This part closes the right side, as seen from ahead, of a rover's folded nose and lets in the cooling air. Measure from the hull's front face, the deck's top face and the middle plane.
- The nose is 3 mm sheet. Its outside runs through these points (ahead, height): (90, 3), (170, −65), (80, −512), (10, −569). Its bends have an inside radius of 4.5.
- Its half width is 360 down to −166, then falls evenly to 238 at −512, and from there to 208 at −569.
- The part stands 12 inside the nose's edge down to −512, and ends short of the hull's front face, on which a corner plate 4 thick lies behind it.
- Air inlet: at least 35 cm² of free area. Filters sit behind it.
- A tyre turns beside it, its inner face 390 from the middle, and throws water and mud.
- 20 needed a year.

Following the nose's narrowing takes one fold. The upper part stands upright, 348 from the middle, and the lower part turns in by atan(122 / 346) = 19.4°. Both come from one laser-cut blank of 3 mm S235, the nose's own thickness, which suits a welded seam.

The upper edges touch the nose's inner face. The lower ones keep about 1.2 off it, as room for errors of the fold, and the seam fills that. The tilt itself fouls nothing: it lifts the plate's inner edge by 3 × sin 19.4° = 1.0, away from the sheet. Below −512 the nose narrows faster than the part, so the 12 shrinks to under 1 at the bottom, where the seam becomes a corner seam. Corners rounded to 8 clear the nose's bends. The back edge stops 6 ahead of the hull, which leaves 2 to the corner plate.

Ten slots of 56 × 8 give 10 × 4.3 = 43 cm². They are all in the lower part, whose outer face looks slightly down, so rain running down the side tends to drip past them. Narrow slots also keep out stones that one large opening would admit. Neither helps against the tyre, which the slots face openly: its spray reaches the filters, and two slots clogged with mud leave 8 × 4.34 = 34.7 cm², just under the need. The slots must be washed out after muddy work.

The model, in CadQuery:

```python
"""Nose cheek right, as seen from ahead.
x is measured from the middle plane, -y is ahead and z is up from the ground: the hull's front face is at y = -1020 and the deck's top at z = 880."""

import math
import cadquery as cq

HULL_X = 360
HULL_Y = 1020
NOSE_T = 3
NOSE_LINE = [(-985, 883), (-1110, 883), (-1190, 815), (-1100, 368), (-1030, 311), (-975, 311)]     # y, z outside
NOSE_HALF = (360, 238, 208)             # half width at the top, the lower crease and the bottom
NOSE_WAIST = 714                        # where it begins to narrow


def polar(radius, angle):
    return radius * math.cos(math.radians(angle)), radius * math.sin(math.radians(angle))


def setback(angle, thickness):
    """What a bend takes from each outer face."""
    return (2.5 if angle > 0 else 1.5) * thickness * math.tan(math.radians(abs(angle) / 2))


def sheet(plane, points, thickness, radius, only):
    """A sheet with its outer face on the plane; radius rounds the numbered corners."""
    body = cq.Workplane(plane).polyline(points).close().extrude(-thickness)
    corners = [
        body.edges(cq.selectors.NearestToPointSelector(plane.toWorldCoords(points[k]).toTuple())).val()
        for k in only
    ]
    return body.newObject(corners).fillet(radius)


def slope(a, b):
    return math.degrees(math.atan2(b[1] - a[1], b[0] - a[0]))


NOSE_LEAN = math.degrees(math.atan2(NOSE_LINE[3][0] - NOSE_LINE[2][0], NOSE_LINE[2][1] - NOSE_LINE[3][1]))
CHEEK_INSET = 12


def inside_nose(gap):
    """The corners of the nose's line, moved in by gap."""
    out = []
    for a, b, c in zip(NOSE_LINE, NOSE_LINE[1:], NOSE_LINE[2:]):
        turn = (slope(b, c) - slope(a, b)) % 360
        dy, dz = polar(gap / math.cos(math.radians(turn / 2)), slope(a, b) + 90 + turn / 2)
        out.append((b[0] + dy, b[1] + dz))
    return out


t, back = NOSE_T, -HULL_Y - 6
angle = math.degrees(math.atan2(NOSE_HALF[0] - NOSE_HALF[1], NOSE_WAIST - NOSE_LINE[3][1]))
brow, peak, *_ = inside_nose(t)
_, _, knee, chin = inside_nose(t + 1.2)
level = NOSE_WAIST + setback(angle, t)
front = peak[0] + (peak[1] - level) * math.tan(math.radians(NOSE_LEAN))

upper = cq.Plane(origin=(HULL_X - CHEEK_INSET, 0, 0), xDir=(0, 1, 0), normal=(1, 0, 0))
cheek = sheet(upper, [(back, brow[1]), brow, peak, (front, level), (back, level)], t, 8, (1, 2))

# bend at an inner radius of one and a half thicknesses
outer = 2.5 * t
centre = (HULL_X - CHEEK_INSET - outer, front + 1.5, level)
fold = (
    cq.Workplane("XY", origin=centre)
    .moveTo(outer - t / 2, (back - front - 1.5) / 2)
    .rect(t, back - front - 1.5)
    .revolve(angle, (0, 0, 0), (0, 1, 0))
)

# the flange lies at -y of its plane
across, down = polar(1, angle)
lower = cq.Plane(
    origin=(centre[0] + outer * across, centre[1], centre[2] - outer * down),
    xDir=(0, 1, 0),
    normal=(across, 0, -down),
)
fall = [(y - front - 1.5, (z - NOSE_WAIST) / math.cos(math.radians(angle)) + setback(angle, t)) for y, z in (knee, chin, (back, chin[1]))]
flange = sheet(lower, [(0, 0), *fall, (fall[-1][0], 0)], t, 8, (1,))

# air inlet
inlet = (
    cq.Workplane(lower)
    .pushPoints([(fall[-1][0] - 42, -40 - 20 * k) for k in range(10)])
    .slot2D(56, 8)
    .extrude(-t)
)

result = cheek.union(fold).union(flange).cut(inlet)
```
